- Joins a leg's lift servo to the yoke that swings the leg, and guides the leg's cable over that servo.
- Datum: swing axis, x outward along the leg, z up from mid-body.
- Yoke: flat face at x = 26.5, 26 mm wide, with four M2.5 bolts at y ±8.5, z ±11. Nuts and bolt ends stand 4.1 mm out from that face.
- Servo: lug faces 29 mm apart, M2.5 threads at x = 34, z ±11. Its flank begins at x = 31.2; a raised cover outside the lugs begins at x = 38.
- Above the servo's core (top at z = 18.5, x 36 to 62) there is free space between two flanges, 20 mm apart. The cable needs a tie at x = 38 and another at x = 57.
- Load with servos stalled: 21 N up and 15 N sideways at the foot, x = 169, z = −189.
- Thirty a year, indoors.

One folded piece does both jobs. It is cut from 1.52 mm 5052-H32 and bent at one gauge's radius, which this alloy takes without cracking.

The U is 30 mm high, and its legs end at x = 37.5, 0.5 mm short of the servo's raised cover. It is folded 29.3 mm wide inside, 0.3 mm over the lugs, with a 0.3 mm bevel at the mouth, so the servo slides in and the screws draw the legs shut. The web leaves 3.2 mm to the servo's flank, enough for the nuts.

The foot's 21 N act 142 mm beyond the web and bend it with 3 N m. Over rows 22 mm apart, that is about 68 N per bolt; the 15 N sideways add 63 N on one side. Acting 189 mm below the bolts' middle, they also twist the web with 2.8 N m, which puts about 51 N of shear on each bolt, 13.9 mm from that middle.

A 6 mm strip folded from the top edge runs over the servo, 2 mm above its core, and carries both ties. Its 9 mm wide head stops the outer tie from sliding off.

The part in CadQuery (millimetres):

```python
"""Hip cradle. A U on the lift servo's lugs, with a bar for the lead's two ties; the bar's head keeps them on."""

import cadquery as cq

COXA = 49
LIFT_DROP = 15  # the lift axis lies this far under the middle of the body
THIN = 1.52
CLEAR = {2: 2.2, 2.5: 2.7, 3: 3.2, 4: 4.2}
LUG_GAP = 29
LUG_ALONG, LUG_ACROSS = (4, 26), 15  # lug pattern
LEAD_IN = 0.3
FORK_GAP = 23
HIP_WEB = 26.5  # swing axis to where the two webs meet
CRADLE_H, CRADLE_PLAY = 30, 0.3  # folded this much wider than the lugs; their screws draw it shut
CRADLE_REACH = COXA - FORK_GAP / 2
HIP_BOLTS = [(y, z) for y in (8.5, -8.5) for z in (11, -11)]
LEAD_BAR_W, LEAD_BAR_TOP, LEAD_BAR_END, LEAD_BAR_HEAD = 6, 22, 62, (3, 9)  # folded from the cradle over the servo


def half_channel(plane, back, reach, side, gauge):
    """Half the section of a folded U: its back's outside at x = back, its leg's outside at y = side, the leg to
    x = reach, bent at one gauge's radius."""
    return (
        cq.Workplane(plane)
        .moveTo(back, 0)
        .lineTo(back, side - 2 * gauge)
        .tangentArcPoint((back + 2 * gauge, side), relative=False)
        .lineTo(reach, side)
        .lineTo(reach, side - gauge)
        .lineTo(back + 2 * gauge, side - gauge)
        .tangentArcPoint((back + gauge, side - 2 * gauge), relative=False)
        .lineTo(back + gauge, 0)
        .close()
    )


inside = (LUG_GAP + CRADLE_PLAY) / 2
cradle = (
    half_channel("XY", HIP_WEB, CRADLE_REACH, inside + THIN, THIN)
    .extrude(CRADLE_H / 2, both=True)
    .mirror("XZ", union=True)
    .edges("|Y")
    .edges(">X")
    .fillet(2)
)

lead_in = (
    cq.Workplane("XY")
    .polyline([
        (CRADLE_REACH, -inside - LEAD_IN),
        (CRADLE_REACH, inside + LEAD_IN),
        (CRADLE_REACH - 2 * LEAD_IN, inside - LEAD_IN),
        (CRADLE_REACH - 2 * LEAD_IN, -inside + LEAD_IN),
    ])
    .close()
    .extrude(CRADLE_H, both=True)
)
cradle = cradle.cut(lead_in)

bar = half_channel("XZ", HIP_WEB, LEAD_BAR_END, LEAD_BAR_TOP, THIN).extrude(LEAD_BAR_W / 2, both=True)
head = (
    cq.Workplane("XY", origin=(LEAD_BAR_END - LEAD_BAR_HEAD[0] / 2, 0, LEAD_BAR_TOP - THIN))
    .box(*LEAD_BAR_HEAD, THIN, centered=(True, True, False))
    .edges("|Z")
    .fillet(1)
)
cradle = cradle.union(bar).union(head)

hip_holes = (
    cq.Workplane("YZ", origin=(HIP_WEB, 0, 0))
    .pushPoints(HIP_BOLTS)
    .circle(CLEAR[2.5] / 2)
    .extrude(THIN)
)
lug_holes = (
    cq.Workplane("XZ")
    .pushPoints([(COXA - LUG_ACROSS, along - LIFT_DROP) for along in LUG_ALONG])
    .circle(CLEAR[2.5] / 2)
    .extrude(LUG_GAP, both=True)
)

result = cradle.cut(hip_holes).cut(lug_holes)
```
